Design the support that carries an upright thruster beside the pressure hull of an underwater vehicle.

1. The hull is a horizontal 6061 tube, 254 mm outside with a 9.5 mm wall. Its axis is the datum. Nothing may pierce it.
2. The thruster's upright axis is 220 mm to the side.
3. The thruster is strapped to a curved aluminium saddle, 110 mm tall. The middle of the saddle's back is 178.9 mm to the side and 47 mm above the datum.
4. Thrust is 100 N, up or down, along the thruster's axis.
5. The support stays on the hull for life, in sea water to 500 m.
6. Ten a year.

A permanent joint that may not pierce the hull means welding, so I use 6061-T6, like the hull. The support is one flat plate standing across the hull, laser cut, tumbled and painted with the hull. A bent or boxed bracket would add welds without need.

The plate is 9.53 mm thick, practically the hull's wall, so both sides of the weld heat alike. Its root is cut to the hull's 127 mm radius and follows it for about 81 mm. It tapers to a straight 52 mm edge on the saddle, centred 47 mm above the hull's axis, which leaves saddle free above and below for the straps.

Thrust acts about 95 mm from the root: 100 × 95 = 9.5 N m. Across a section 78 mm high this is about 1 MPa. Strength therefore doesn't set the thickness; sound welding does.

The model, in FreeCAD:

```python
"""Wing. x runs to the side and y up; the hull's axis lies along z through x = 0, y = 230."""

import FreeCAD as App
import Part
from FreeCAD import Vector

Z = Vector(0, 0, 1)
T_PAD = 3.04
T_THICK = 9.53
HULL_Z = 230
HULL_D = 254
CAN_D = 76.2
CAN_L = 150
CAN_CONE = 40
CAN_PAD_R, CAN_PAD_Z = CAN_D / 2 + T_PAD, -(CAN_CONE + CAN_L) / 2
HEAVE_X = 220
HEAVE_Z = 372

HULL_SEAT = (0, HULL_Z, HULL_D)

tip, middle = HEAVE_X - CAN_PAD_R, HEAVE_Z + CAN_PAD_Z

points = [(90, 190), (tip, middle - 26), (tip, middle + 26), (90, 290)]
outline = Part.makePolygon([Vector(x, y, 0) for x, y in points + points[:1]])
plate = Part.Face(outline).extrude(Z * T_THICK)

x, y, d = HULL_SEAT
seat = Part.makeCylinder(d / 2, T_THICK + 2, Vector(x, y, -1))
seat.rotate(Vector(x, y, 0), Z, 180)  # keeps the cylinder's seam clear of the plate

result = plate.cut(seat).removeSplitter()
Part.show(result)
```
